- Carries a camera mast across the tail of a small tracked robot.
- Datum: the robot's centre plane; distances along the bar, left negative.
- Two upright aluminium brackets, 10 mm thick, hold it at ±125 to ±135. Each has a 30.3 mm hole.
- Outside each bracket sits an aluminium collar, 30.2 mm bore, up to ±146.
- The mast's foot has a 30.2 mm bore and sits from −146 to −190. A 38 mm washer on an M10 × 20 screw, 4 mm thick, must press it against the collar from the left.
- Mast: 6 kg, centre of gravity 300 mm above the bar. Allow shocks of 5 g.
- Outdoors, wet. One per robot, 30 a year.

A plain round bar does this job. The worst case is a sideways shock: 6 × 9.81 × 5 = 294 N at 300 mm makes 88 N·m at the left bracket. On a solid 30 mm section that is 88,000 / 2,651 = 33 MPa, low enough even for 6061 softened by welding, and 6061 joins well to aluminium brackets and collars.

Drawn bar already fits the bores, so it is only cut, faced and given 1 mm chamfers.

The left end stops at −189.5, half a millimetre inside the mast's foot. The washer therefore bears on the foot and clamps it, not on the bar. That end has an M10 thread 18.5 mm deep, with room to spare for the screw. The right end runs out to +190 and stays plain.

CAD program (CadQuery, mm):

```python
"""Cross bar."""

import math
import cadquery as cq

PITCH = {2: 0.4, 3: 0.5, 4: 0.7, 5: 0.8, 6: 1, 8: 1.25, 10: 1.5, 12: 1.75, 14: 2}
CROSS_BAR_D = 30
CROSS_BAR_HALF = 190


def tapped(workplane, size, grip):
    """A blind thread for a screw that goes in by grip, with the tap's lead and the core hole under it."""
    pitch = PITCH[size]
    thread = math.ceil(2 * (grip + 1.6 * pitch)) / 2
    return workplane.cboreHole(size - pitch, size, thread, depth=thread + math.ceil(4 * pitch) / 2)


def make_cross_bar():
    bar = (
        cq.Workplane("XY", origin=(0, 0, 0.5 - CROSS_BAR_HALF))
        .circle(CROSS_BAR_D / 2)
        .extrude(2 * CROSS_BAR_HALF - 0.5)
        .edges("%CIRCLE")
        .chamfer(1)
    )
    return tapped(bar.faces("<Z").workplane(origin=(0, 0, 0)), 10, 16)


result = make_cross_bar()
```
